- A toy drone holds its height by an air-pressure sensor, which light and the rotors' wash disturb. This part shields the sensor and still lets it breathe.
- Datum: the flat plastic ceiling over the circuit board.
- The sensor's face, with its port, is 3.0 mm below the ceiling. The board is 3.7 mm below.
- The part is fitted to the ceiling by hand, up to 1 mm off centre, before the board is screwed in from below.
- It must not press hard on the sensor or leave anything sticky on the port.
- Wash of about 5.4 m/s; air up to 40 °C.
- 100,000 a year.

Wash at 5.4 m/s has a dynamic pressure of 0.5 × 1.2 × 5.4² = 17 Pa, which the sensor would read as about 1.5 m of height. Open-cell foam breaks up the gusts and blocks light, while slow changes of pressure pass through its pores.

A pad 3 mm thick would only just reach the sensor, with no squeeze to spare. Foam strip varies by about 0.3 mm in thickness, and a thin pad would leave a gap of that size through which light and wash reach the port. So the pad is 4 mm thick: the sensor squeezes it by 1 mm, and the board round the sensor by 0.3 mm. Cut from strip 0.3 mm thinner, it is still squeezed by 0.7 mm at the sensor. Soft foam squeezed by a quarter pushes back with about 0.005 N/mm², so even over the whole pad the push is only 0.005 × 25 = 0.13 N. It is cut from self-adhesive strip with glue on one side only: that side goes to the ceiling, and the dry side meets the port.

At 5 mm square it has 2.5 mm of foam on every side of the port, and still 1.5 mm if it is stuck on 1 mm off centre. The corners are rounded by 0.8 mm. A flat shape of one thickness needs no mould; a steel-rule die cuts it straight from the strip.

The model, in CadQuery:

```python
"""Barometer pad."""

import cadquery as cq

PAD = (5, 4)  # side, and thickness before the sensor squeezes it to 3
PAD_R = 0.8


def make_pad():
    """Open-cell foam against light and rotor wash. Its top is stuck to the ceiling; its dry face, z = 0, is toward the barometer, whose port breathes through it."""
    return cq.Workplane("XY").rect(PAD[0], PAD[0]).extrude(PAD[1]).edges("|Z").fillet(PAD_R)


result = make_pad()
```
